The rod end of a 16 mm air cylinder needs a closure that guides and seals a 6 mm rod and stops the piston.

Measure inward from the circlip, a 17 x 1 ring. The barrel is 17 mm in bore, narrows at 30° to 16.5 mm by 1.8 mm in, and stays so to 9.8 mm. The piston's bumper, a 9 x 12 mm ring, must be stopped 8.3 mm in. A 1 mm air hole opens in the barrel wall at that same depth and must stay free.

Bought pieces to house: a bush 6 x 8 x 4, a rod seal 6 x 9.2 x 2.4 whose wiper stands 0.8 mm further out, and an O-ring 13.5 x 1.5.

The rod pushes sideways with up to 90 N, and the piston outward with 161 N at 8 bar. Loose fibres reach the outer face. Quantity: 1,000 a year.

Everything here is round and must share one axis, so I turn it from 6061 bar and cut the outside, the bush's seat and both seal grooves in one chucking.

The bush goes at the inner end, behind the seal, where the grease stays and fibres don't reach. It sees 90 / (6 x 4) = 3.8 MPa. The rod seal sits further out in a groove 2.8 mm wide with 0.7 mm walls, and its wiper works in a 7 mm opening at the outer face. Elsewhere the bore is 6.3 mm, so only the bush and seal touch the rod.

The nose is cut down to 14.5 mm over 1.2 mm, which leaves a ring of space in front of the air hole. Its flat end is the piston's stop.

At the outer end a 16.9 mm flange, with a 30 degree cone, keeps the collar from sliding inward. The circlip takes the outward load.

The model, in FreeCAD:

```python
"""Collar. z = 0 is the nose's flat end, and z runs outward to the circlip at 8.3.

BARREL_L, COLLAR_SEAT_END, CLIP_AT and COLLAR_AT count outward from a plane in the barrel, 31.3 inward of the circlip.
"""

import math
import FreeCAD as App
import Part
from FreeCAD import Vector

MOUTH, SMALL_EDGE = 0.3, 0.2  # chamfers at holes and on small edges
DRILL_POINT = 140
GLAND_DEPTH = 1.2
GLAND_W = 2.1
RAMP = 30  # slope of the flange's cone, the same as that of the barrel's step
RAMP_RUN = 1 / math.tan(math.radians(RAMP))
BARREL_L = 33.5
MOUTH_D = 17
COLLAR_SEAT = 16.5
COLLAR_SEAT_END = 29.5
CLIP_LAND = 1.2
CLIP_T = 1
CLIP_AT = BARREL_L - CLIP_LAND - CLIP_T
BUSH_D = 8
BUSH_SEAT = 4.1
ROD_SEAL_D = 9.2
ROD_GLAND_W = 2.8
ROD_GLAND_WALL = 0.7
WIPER_HOLE = 7
ROD_GLAND_AT = BUSH_SEAT + ROD_GLAND_WALL
COLLAR_L = ROD_GLAND_AT + ROD_GLAND_W + ROD_GLAND_WALL
COLLAR_AT = CLIP_AT - COLLAR_L
COLLAR_D, FLANGE_D, COLLAR_BORE, COLLAR_PLAY = COLLAR_SEAT - 0.02, 16.9, 6.3, 0.2
NOSE_D, NOSE_L, COLLAR_SEAL_AT = 14.5, 1.2, 3
FLANGE_AT = COLLAR_SEAT_END - COLLAR_AT + COLLAR_PLAY
FLANGE_CONE_L = (FLANGE_D - COLLAR_D) / 2 * RAMP_RUN
ROD = 6


def point_length(d):
    return d / 2 / math.tan(math.radians(DRILL_POINT / 2))


def turned(*outline):
    """The solid of a half section, given as (radius, z)."""
    points = [Vector(r, 0, z) for r, z in outline]
    face = Part.Face(Part.makePolygon(points + points[:1]))
    solid = face.revolve(Vector(0, 0, 0), Vector(0, 0, 1), 360)
    return Part.makeSolid(solid.Shells[0])


def hole(*steps, mouth=MOUTH, pointed=True):
    """A hole down from z = 0 in steps of (diameter, depth), with a chamfer at its mouth and the drill's point at its end."""
    radius = steps[0][0] / 2
    outline, top = [(0, 0), *([(radius + mouth, 0)] if mouth else [])], mouth
    for d, depth in steps:
        outline += [(d / 2, -top), (d / 2, -depth)]
        top = depth
    return turned(*outline, (0, -top - pointed * point_length(steps[-1][0])))


def groove(outside, floor, at, width):
    """The ring that a groove takes out between two diameters."""
    return turned((floor / 2, at), (outside / 2, at), (outside / 2, at + width), (floor / 2, at + width))


collar = turned((0, 0), (NOSE_D / 2 - SMALL_EDGE, 0), (NOSE_D / 2, SMALL_EDGE), (NOSE_D / 2, NOSE_L),
                (COLLAR_D / 2 - MOUTH, NOSE_L), (COLLAR_D / 2, NOSE_L + MOUTH), (COLLAR_D / 2, FLANGE_AT), (FLANGE_D / 2, FLANGE_AT + FLANGE_CONE_L),
                (FLANGE_D / 2, COLLAR_L - SMALL_EDGE), (FLANGE_D / 2 - SMALL_EDGE, COLLAR_L), (0, COLLAR_L))
collar = collar.cut(groove(MOUTH_D, COLLAR_SEAT - 2 * GLAND_DEPTH, COLLAR_SEAL_AT, GLAND_W))

bush_hole = hole((BUSH_D, BUSH_SEAT), (COLLAR_BORE, COLLAR_L))
bush_hole.rotate(Vector(0, 0, 0), Vector(0, 1, 0), 180)
collar = collar.cut(bush_hole)

collar = collar.cut(groove(ROD_SEAL_D, ROD, ROD_GLAND_AT, ROD_GLAND_W))

wiper_hole = hole((WIPER_HOLE, 2 * ROD_GLAND_WALL), mouth=SMALL_EDGE, pointed=False)
wiper_hole.translate(Vector(0, 0, COLLAR_L))
collar = collar.cut(wiper_hole)

result = collar.removeSplitter()
Part.show(result)
```
